Two small servo motors in a robot's forearm each hang in a window and drive a toothed belt, which has to be tensioned by moving the motor. Taking the motor's shaft as datum, with x toward the driven pulley, the window runs from −33 to 33 mm along x and from −32 to 31 in height. The milled land round it reaches x = 50 in front and −54 below, and has M4 threads at (−20, −41), (20, −41) and (39, 5). The motor is 60 mm square, with a 50 mm pilot 3 mm high and four M4 threads on a 70 mm circle at 45 degrees. The belt leaves about 9 degrees below x, pulls with up to 65 N in work, and needs 3 mm of adjustment. At two per robot, 600 are needed a year.

The plate carries the motor and slides with it, so the adjustment sits in the plate and the forearm keeps plain threads. I laser cut it from 3 mm S235 and zinc plate it. The thickness equals the motor's pilot, which therefore does not stand out toward the pulley.

A 50.3 mm hole centres the motor, and four 4.5 mm holes take its screws. Three slots, 4.5 mm wide with 3 mm of travel, match the land's threads. They run along x, and the 9 degree slope of the belt costs almost nothing of the travel: 3 × cos 9° = 2.96 mm.

There is useful land only below and in front of the window, so the outline reaches 48 mm down and 47 mm forward. It stops at 31 mm behind and 30 mm above.

Three M4 screws clamped to about 3 kN each hold 3 × 3,000 × 0.15 = 1,350 N by friction, far above the belt's pull.

The part in CadQuery (millimetres):

```python
"""Wrist motor plate."""

import cadquery as cq

CLEARANCE = {3: 3.4, 4: 4.5, 5: 5.5, 6: 6.6, 8: 9, 10: 11, 14: 15.5}

WRIST_MOTOR = {"pilot": 50, "circle": 70}  # J5 and J6
PLATE = 3
SLOT_TRAVEL = 3
WRIST_PLATE = [(-31, -48), (31, -48), (31, -12), (47, -4), (47, 14), (31, 22), (31, 30), (-31, 30)]
WRIST_PLATE_SCREWS = [(-20, -41), (20, -41), (39, 5)]

outline = cq.Workplane("XY").polyline(WRIST_PLATE).close().extrude(PLATE).edges("|Z").fillet(4)
pilot = cq.Workplane("XY").circle((WRIST_MOTOR["pilot"] + 0.3) / 2).extrude(PLATE)
slots = cq.Workplane("XY").pushPoints(WRIST_PLATE_SCREWS).slot2D(SLOT_TRAVEL + 2 * 2.25, 2 * 2.25).extrude(PLATE)
motor_holes = (
    cq.Workplane("XY")
    .polarArray(WRIST_MOTOR["circle"] / 2, 45, 360, 4)
    .circle(CLEARANCE[4] / 2)
    .extrude(PLATE)
)

result = outline.cut(pilot).cut(slots).cut(motor_holes)
```
